Design the bracket that ties the back of a drawer slide to the rear post of a 19-inch rack. One design serves both sides, so 6,000 a year.

Take y from the front face of the front post, x outward from the slide's outer face, z from the slide's middle; mm. The slide is 35 high, with M4 threads at y 325 and 435, z 0. The rear post's outside face lies anywhere from y 708 to 786, and the bracket bears on that face. The M5 rack screws are at x 18.3, z ±15.9. The ear must stay within x 28 and z ±21.25.

A cable arm's anchor goes on the face toward the drawer, with two M3 screws 187 and 212 ahead of the post's outside face, at z 1.4. The drawer's channel, 40 high inside, slides over the bracket back to y 405. With the drawer out and leaned on, the post end sees about 70 N vertically. Dry server room.

The 78 mm spread in rack depth settles the shape: a long flat strip with two slots, each 78 mm between end centres, that slide over the two fixed M4 screws. With the screws 110 mm apart, 27.5 mm of solid strip remains between the slots.

It is galvanised steel, 2.28 mm, laser cut and bent once, and needs no further coat. Its cut edges are brushed 0.2 to 0.5 mm at the bench, before it is bent: left square they would be sharp to the fitter's hands, and at 475 mm it is too long for the tumbler. The brush bares a little more steel beside the cuts, which a dry server room allows. The strip is 35 mm high like the slide, so it passes inside the drawer's channel.

In the deepest rack the load acts 351 mm behind the last screw: 70 x 351 = 24,600 N mm. Through the slot the section modulus is 465 mm³, which gives 53 MPa.

The ear is 19 x 42.5 mm, with 8 x 5.6 mm slots that let the M5 screws find the rack's holes. The anchor's two holes are tapped M3 straight into the sheet.

CAD program (OpenSCAD, mm):

```openscad
/*
Rear bracket, drawn for the right side; the left one, which carries the cable arm, is the same piece turned over.

x runs from the slide's inner face, 15 inside the brief's datum; y from 5 ahead of the front post's front face.
*/

$fn = 96;
eps = 0.01;

// The cut edges are brushed 0.2 to 0.5 at the bench, before bending; they are drawn square
T = 1.21;
PLATE = 2.28;
web_x = 198;
height = 42.5;
// rack 19, 1U
rack_width = 482.6;
rack_holes = 465.1;
rack_pitch = 15.875;
slide_w = 15;
slide_h = 35;
slide_x = web_x + T;
// over the posts, 708 to 786
post_front = 5;
rack_depth = 747;
rack_adjust = 78;
ear_w = 19;
rear_ys = [330, 440];
tail_ys = [425, 450];
arm_step = 1.4;
arm_span = 115;

ear_x = rack_holes / 2 - slide_x;
anchor_ys = [for (y = tail_ys) y + arm_span];
ear_y = post_front + rack_depth;
strip_y = rear_ys[0] - rack_adjust / 2 - 12;

function arc(centre, r, from, to, steps = $fn / 4) =
    [for (i = [0:steps])
        let (a = from + (to - from) * i / steps)
        centre + r * [cos(a), sin(a)]];

// length is over the round ends
module slot(length, d) {
    hull()
        for (side = [-1, 1])
            translate([side * (length - d) / 2, 0])
                circle(d = d);
}

// The bent strip
module strip() {
    bend = [slide_w + 2 * PLATE, ear_y - PLATE];
    linear_extrude(slide_h, center = true)
        polygon(concat(
            [[ear_x - 5, ear_y + PLATE]],
            arc(bend, 2 * PLATE, 90, 180),
            [[slide_w, strip_y], [slide_w + PLATE, strip_y]],
            arc(bend, PLATE, 180, 90),
            [[ear_x - 5, ear_y]]
        ));
}

// Its ear, slotted for the rack's M5 screws
module ear() {
    translate([rack_width / 2 - slide_x - ear_w / 2, ear_y + PLATE, 0])
        rotate([90, 0, 0])
            linear_extrude(PLATE)
                offset(r = 2) offset(delta = -2)
                    square([ear_w, height], center = true);
}

module ear_slots() {
    for (z = [-rack_pitch, rack_pitch])
        translate([ear_x, ear_y + PLATE + eps, z])
            rotate([90, 0, 0])
                linear_extrude(PLATE + 2 * eps)
                    slot(8, 5.6);
}

// Slots and screw holes in the long side
module rear_slots() {
    for (y = rear_ys)
        translate([slide_w - eps, y, 0])
            rotate([90, 0, 90])
                linear_extrude(PLATE + 2 * eps)
                    slot(rack_adjust + 4.5, 4.5);
}

module anchor_taps() {
    for (y = anchor_ys)
        translate([slide_w - eps, y, arm_step])
            rotate([90, 0, 90])
                cylinder(h = PLATE + 2 * eps, d = 3);
}

difference() {
    union() {
        strip();
        ear();
    }
    ear_slots();
    rear_slots();
    anchor_taps();
}
```
